Rear and side walls of a machine's control cabinet, closed by a floor, a roof and a front frame.

Datum: cabinet centreline, underside and front.
- Floor and roof: plates 700 wide, 332 deep, 3 thick. The front frame is 3 thick. Overall height 1756.
- Equipment plate, about 30 kg: four M6 fixings on 560 x 1160, centred 1069 up, held 14 off the rear wall.
- Fan, left side: M4 screws on a 105 square, 320 up, 155 back. Warm air must leave on the other side, near the top.
- Cable grommets for 22 mm holes: left side at 920, 1190 and 1250 up, right side at 390, all 105 back; sixteen across the rear, 340 up, 35 apart, the first 245 left.
- One earth stud M4, rear.
- Cardboard dust. 120 a year.

One folded sheet can make all three walls. It saves two long corner welds, and the two bends stiffen the cabinet. The blank is about 1360 × 1750, in 2 mm DC01. The walls are 1750 high, so they stand between the 3 mm floor and roof, and 332 deep behind the frame.

The air slots are cut flat before folding. The fan blows in through twelve slots of 84 × 4, 7.5 apart, about 40 cm² in all. They are the finger guard too: the fan sits flat on the wall, so its blades turn well within the 20 mm that ISO 13857 asks for behind a slot 7 wide. A slot 4 wide needs only 2 mm, which the wall's own thickness gives. Seven longer slots, 160 × 7, let the air out high on the right at about 78 cm², so the outlet doesn't throttle the fan. The air crosses the whole cabinet on its way. Unfiltered, it would carry cardboard dust onto the equipment, so a filter frame for a 120 mm fan, with its mat, is asked of the fan's designer. It goes outside the inlet slots, on the fan's four holes, with screws longer by its thickness, and its cover snaps off to change the mat. Clean air then blows outward at the outlet and keeps the dust out there.

The equipment plate's 30 kg puts about 75 N on each of four pressed-in standoffs, which suits 2 mm sheet. Their holes are 8.7. The earth stud is pressed in too. The shell is welded to its neighbours and then powder coated.

The part in FreeCAD (millimetres):

```python
"""Cabinet shell. Back and sides in one. x = 0 is the cabinet's centreline; its underside lies at z = 80 and its front at y = 15"""

import FreeCAD as App
import Part
from FreeCAD import Vector

TIGHT = 0.02  # of a close fit
CLEAR = {3: 3.4, 4: 4.5, 5: 5.5, 6: 6.6, 8: 9, 10: 11, 12: 13.5, 16: 17.5}  # ISO 273 medium
BASE_H = 80
PANEL_T = 2
BAY = 700  # the cabinet's bay
BUTTON_HOLE = 22.3  # IEC 60947-5-1
CABINET_Y, CABINET_BACK, CABINET_TOP, CABINET_T = 15, 350, 1836, 3
DOOR_Z = 1149
BACKPLATE_SCREWS = (560, 1160)
STANDOFF_D = 8.7
EARTH_STUDS = ((-300, 500), (270, 1200), (-570, 1136))
FAN_Y, FAN_Z, FAN_SCREWS, VENT_Z, SIDE_ENTRY_Y = 170, 400, 105, 1720, 120
MAINS_ENTRY_Z, CONTROLS_ENTRY_Z, EARTH_ENTRY_Z, CURTAIN_ENTRY_Z = 1270, 1330, 1000, 470  # the last in the right side, the others in the left
ENTRY_X, ENTRY_Z = range(-245, 281, 35), 420
X, Y, Z = Vector(1, 0, 0), Vector(0, 1, 0), Vector(0, 0, 1)


def grid(dx, dy):
    """The four corners of a rectangle."""
    return [(i * dx / 2, j * dy / 2) for i in (-1, 1) for j in (-1, 1)]


def drill(spots, d, depth):
    """Cylinders that go down from spots, each a point and the way its face looks."""
    return [Part.makeCylinder(d / 2, depth, point, -way) for point, way in spots]


def block(half_width, front, back, radius):
    """An upright block as high as the shell, with its two back edges rounded."""
    box = Part.makeBox(2 * half_width, back - front, CABINET_H - 2 * CABINET_T, Vector(-half_width, front, BASE_H + CABINET_T))
    edges = [e for e in box.Edges if e.BoundBox.ZLength > 1 and abs(e.CenterOfMass.y - back) < 0.01]
    return box.makeFillet(radius, edges)


def slot(spot, length, width, depth):
    """A slot with round ends along y, cut down from its spot on a side."""
    point, way = spot
    r = width / 2
    s = length / 2 - r
    a, b = point + Vector(0, -s, -r), point + Vector(0, s, -r)
    c, d = point + Vector(0, s, r), point + Vector(0, -s, r)
    outline = Part.Wire([
        Part.LineSegment(a, b).toShape(),
        Part.Arc(b, point + Vector(0, length / 2, 0), c).toShape(),
        Part.LineSegment(c, d).toShape(),
        Part.Arc(d, point + Vector(0, -length / 2, 0), a).toShape(),
    ])
    return Part.Face(outline).extrude(way * -depth)


def face_at(x, z, y=0):
    """A place on an upright face that looks toward -y."""
    return Vector(x, y, z), -Y


CABINET_H = CABINET_TOP - BASE_H


def fan_place(y=0, z=0):
    return Vector(-BAY / 2, FAN_Y + y, FAN_Z + z), -X


def side_entries():
    return [(Vector(-BAY / 2, SIDE_ENTRY_Y, z), -X) for z in (MAINS_ENTRY_Z, CONTROLS_ENTRY_Z, EARTH_ENTRY_Z)] + [(Vector(BAY / 2, SIDE_ENTRY_Y, CURTAIN_ENTRY_Z), X)]


def back_entries():
    return [(Vector(x, CABINET_BACK, ENTRY_Z), Y) for x in ENTRY_X]


def backplate_spots(y=0):
    return [face_at(x, DOOR_Z + z, y) for x, z in grid(*BACKPLATE_SCREWS)]


half, front = BAY / 2, CABINET_Y + CABINET_T
shell = block(half, front, CABINET_BACK, 2 * PANEL_T).cut(block(half - PANEL_T, front, CABINET_BACK - PANEL_T, PANEL_T))

cuts = drill(side_entries() + back_entries(), BUTTON_HOLE, PANEL_T)
cuts += drill([fan_place(y, z) for y, z in grid(FAN_SCREWS, FAN_SCREWS)], CLEAR[4], PANEL_T)  # for the fan, and the filter frame outside
cuts += drill(backplate_spots(CABINET_BACK - PANEL_T), STANDOFF_D, PANEL_T)
cuts += drill([face_at(*EARTH_STUDS[0], CABINET_BACK - PANEL_T)], 4 - TIGHT, PANEL_T)
for k in range(12):  # air comes in at the fan, through slots too narrow for a finger
    cuts.append(slot(fan_place(0, 7.5 * (k - 5.5)), 84, 4, PANEL_T))
for k in range(-3, 4):  # and leaves high on the other side
    cuts.append(slot((Vector(half, FAN_Y, VENT_Z + 13 * k), X), 160, 7, PANEL_T))

result = shell.cut(cuts)
Part.show(result)
```
